Plant stalks up to 8 mm thick are cut between a swinging knife and a fixed one; this is the fixed one, for a greenhouse sampling robot. It lies on a plastic lip 64 mm long and 7.5 mm high, with its cutting edge along the lip's top. Two M3 threads in the lip are 56 mm apart, centred, and 3.5 mm below that edge. Each takes a shoulder screw, whose 4 mm shoulder clamps the fixed knife; the neck under the shoulder is 2.2 mm thick and 1.5 mm long. The moving knife slides across its front in a plane 0.7 mm ahead of the lip, pressed on by two springs of 4.8 N each, and pushes the stalk down with up to 106 N, at a point between the screws, 16 mm from one and 40 mm from the other. Sap and water wet it daily. Five robots a year need one each.

The edge must stay sharp in wet sap, so it is stainless 420, hardened. The blank is laser-cut from 1 mm sheet while soft, hardened, then ground flat to 0.7 mm. Grinding after hardening removes any warp, and the two knives need flat faces to shear cleanly.

The lip backs the whole 64 x 7.5 mm strip, so it can be thin. If the screws alone took the 106 N, the nearer one would carry 106 x 40 / 56 = 76 N, and its hole would press on the 2.2 mm neck under the screw's shoulder with 76 / (2.2 x 0.7) = 49 MPa, which is little for this steel. The holes are 3.2 mm, to pass the M3 threads, so the edge can shift by 0.5 mm at most.

The cutting corner is on the front face, where the moving knife passes. Behind it the top edge is backed off by 0.4 mm over the thickness, which leaves a strong 60° edge. That bevel is ground last.

The part in build123d (millimetres):

```python
"""The fixed knife. The shoulders of two screws clamp it on the plastic lip.
The origin is on the moving knife's axis: x runs along the edge, y up, and z forward from the lip's face."""

import math
from build123d import *

M3_CLEAR = 3.4
SAMPLER_LEFT = -85
HOPPER_RIGHT = -21
SAMPLER_LOW = -18
HOPPER_WALL = 8
SILL_TOP = -10.5
BLADE_T = 0.7
COUNTER_BEVEL = 60
LEDGER_SCREWS = [(x, SAMPLER_LOW + 4) for x in (SAMPLER_LEFT + HOPPER_WALL / 2, HOPPER_RIGHT - HOPPER_WALL / 2)]
X = Vector(1, 0, 0)
bevel = True

with BuildPart() as blade:
    with BuildSketch():
        with Locations((SAMPLER_LEFT, SAMPLER_LOW)):
            Rectangle(HOPPER_RIGHT - SAMPLER_LEFT, SILL_TOP - SAMPLER_LOW, align=Align.MIN)
        with Locations(LEDGER_SCREWS):
            Circle(M3_CLEAR / 2 - 0.1, mode=Mode.SUBTRACT)
    extrude(amount=BLADE_T)
    if bevel:
        with BuildSketch(Plane.YZ):
            Polygon((SILL_TOP, 0), (SILL_TOP, BLADE_T), (SILL_TOP - BLADE_T / math.tan(math.radians(COUNTER_BEVEL)), 0), align=None)
        extrude(amount=SAMPLER_LEFT, dir=X, mode=Mode.SUBTRACT)

result = blade.part
```
